On each side of a 540 kg tracked robot, one swinging arm carries both the track's front idler and the first road wheel, and presses a spring strut. From its pivot, where a hub with a 44 mm seat is pressed in, the wheel's 20 mm axle lies 81 mm forward and 88 mm down, the idler's 20 mm axle 183 mm forward and 113 mm up, and the strut's 8 mm pin 58 mm forward and 58 mm up; the strut leaves level to the rear, with a tongue 11.6 mm thick, and its pin has a 25 mm shoulder. The wheel can take half the vehicle's weight, 2.7 kN; the track's guide lugs pass 35 mm from the wheel axle and 56 mm from the idler axle, in mud and water, and 80 arms are needed a year.

Four bores in one plane suggest a flat plate. I cut it from 25 mm S355 by laser, which needs no weld and no tooling, and ream the bores in one clamping so that the axles stay parallel. Nickel plating keeps rust off.

The 25 mm matches the pin's shoulder and gives the pressed axles a seat longer than their diameter. The bosses round the axles have a radius of 22 mm, well inside the path of the guide lugs.

At the strut a 12 mm slot leaves two cheeks of 6.5 mm. With 2.7 kN at the wheel the strut carries 2.7 x 81 / 58 = 3.8 kN, which is 3,800 / (2 x 6.5 x 8) = 37 MPa on the pin's bore.

A recess 3 mm deep on each face takes weight out of the middle and leaves a 19 mm web. Both faces are alike, so the same piece fits left and right.

The model, in build123d:

```python
"""Front rocker."""

import math
from functools import cache
from build123d import *

CARCASS = 11
TREAD = 14
WHEEL_D = 110
WHEEL_Z = CARCASS + TREAD + WHEEL_D / 2
IDLER = (-440, 281)
FIRST_WHEEL = (-338, WHEEL_Z)
FRONT_PIVOT = (-257, 168)
ARM_T, EYE_R, BOSS_R, FORK_R, AXLE_D = 25, 29, 20, 9, 20
HUB_SEAT = 44
ROCKER_RECESS_DEEP = 3
ROCKER_RECESS = [(-133, 62, 6), (-112, 18, 30), (-94, -46, 7), (-68, -46, 7), (-56, -23, 20), (-33, -18, 7), (-33, 18, 7), (-73, 22, 20)]
STRUT_PIN = 8
FORK_GAP = 12
FORK_SAW = 63
FORK_SAW_AT = 19
ROCKER_EYE = (-315, 226)
CHAMBER = 780
HIGH = (Align.CENTER, Align.CENTER, Align.MAX)


def polar(r, degrees):
    return r * math.cos(math.radians(degrees)), r * math.sin(math.radians(degrees))


def seen_from(origin, point):
    return point[0] - origin[0], point[1] - origin[1]


def neighbours(items):
    return zip([items[-1], *items[:-1]], items, [*items[1:], items[0]])


def chamfered(profile):
    """(radius, z) corners of a turned profile that is given as (diameter, z[, chamfer])."""
    corners = []
    for before, (d, z, *size), after in neighbours(profile):
        for other in (before, after) if size else ():
            way = Vector((other[0] - d) / 2, other[1] - z).normalized() * size[0]
            corners.append((d / 2 + way.X, z + way.Y))
        if not size:
            corners.append((d / 2, z))
    return corners


def turned(profile):
    return Face(Wire.make_polygon([(r, 0, z) for r, z in chamfered(profile)]))


def closed(runs):
    """A face from arcs (three points) and corners (one point), joined by straight lines."""
    edges = []
    for _, run, after in neighbours(runs):
        if len(run) == 3:
            edges.append(Edge.make_three_point_arc(*run))
        if (after[0] - run[-1]).length > 1e-6:
            edges.append(Edge.make_line(run[-1], after[0]))
    face = Face(Wire(edges))
    return face if face.normal_at().Z > 0 else -face


def rounded(corners):
    """A polygon of (x, y[, corner radius])."""
    runs = []
    for before, (x, y, *r), after in neighbours(corners):
        at = Vector(x, y)
        a, b = (Vector(*before[:2]) - at).normalized(), (Vector(*after[:2]) - at).normalized()
        half = math.radians(a.get_angle(b)) / 2
        runs.append([at + a * (r[0] / math.tan(half)), at + (a + b).normalized() * (r[0] / math.sin(half) - r[0]), at + b * (r[0] / math.tan(half))] if r else [at])
    return closed(runs)


def wraps(circles):
    """For a band led anticlockwise round circles (x, y, r; r < 0 is a hollow): the angles at which it meets and leaves each."""
    def normal(a, b):
        return math.degrees(math.atan2(b[1] - a[1], b[0] - a[0]) - math.acos((a[2] - b[2]) / math.dist(a[:2], b[:2])))
    angles = [(normal(a, b), normal(b, c), b[2]) for a, b, c in neighbours(circles)]
    return [(meet, meet + ((leave - meet) % 360 if r > 0 else -((meet - leave) % 360))) for meet, leave, r in angles]


def band(circles):
    return closed([[Vector(x, y) + Vector(*polar(r, a)) for a in (meet, (meet + leave) / 2, leave)] for (x, y, r), (meet, leave) in zip(circles, wraps(circles))])


def holes(points, d, plane=Plane.XY, depth=None):
    """Holes along the plane's normal: through, or so deep below the plane."""
    with Locations(*[plane.location * Pos(*p) for p in points]):
        Cylinder(d / 2, depth or 2 * CHAMBER, align=HIGH if depth else Align.CENTER, mode=Mode.SUBTRACT)


def reamed(point, d, low, high, edge=0.5):
    """A bore along z with a lead-in at each end."""
    profile = [(0, low), (d + 2 * edge, low), (d, low + edge), (d, high - edge), (d + 2 * edge, high), (0, high)]
    revolve(Pos(*point) * turned(profile), Axis((*point, 0), (0, 0, 1)), mode=Mode.SUBTRACT)


def fork_centre(eye, degrees):
    return eye[0] + polar(FORK_SAW_AT, degrees)[0], eye[1] + polar(FORK_SAW_AT, degrees)[1]


def fork(eye, degrees):
    """The slot and pin hole for a strut that leaves the eye in that direction."""
    with Locations(fork_centre(eye, degrees)):
        Cylinder(FORK_SAW / 2, FORK_GAP, mode=Mode.SUBTRACT)
    holes([eye], STRUT_PIN + 0.05)


ROCKER_AXLES = [seen_from(FRONT_PIVOT, FIRST_WHEEL), seen_from(FRONT_PIVOT, IDLER)]
ROCKER_FORK = seen_from(FRONT_PIVOT, ROCKER_EYE)
ROCKER = [(*ROCKER_AXLES[0], BOSS_R + 2), (-32, -56, -24), (0, 0, EYE_R), (-41, 37, -8), (*ROCKER_FORK, FORK_R), (-88, 94, -28), (*ROCKER_AXLES[1], BOSS_R + 2), (-229, -62, -125)]


@cache
def make_front_rocker():
    with BuildPart() as rocker:
        extrude(band(ROCKER), ARM_T / 2, both=True)
        for z in (-ARM_T / 2, ARM_T / 2):
            extrude(Pos(0, 0, z) * rounded(ROCKER_RECESS), ROCKER_RECESS_DEEP, both=True, mode=Mode.SUBTRACT)
        reamed((0, 0), HUB_SEAT, -ARM_T / 2, ARM_T / 2)
        for at in ROCKER_AXLES:
            reamed(at, AXLE_D, -ARM_T / 2, ARM_T / 2)
        fork(ROCKER_FORK, 0)
    return rocker.part


result = make_front_rocker()
```
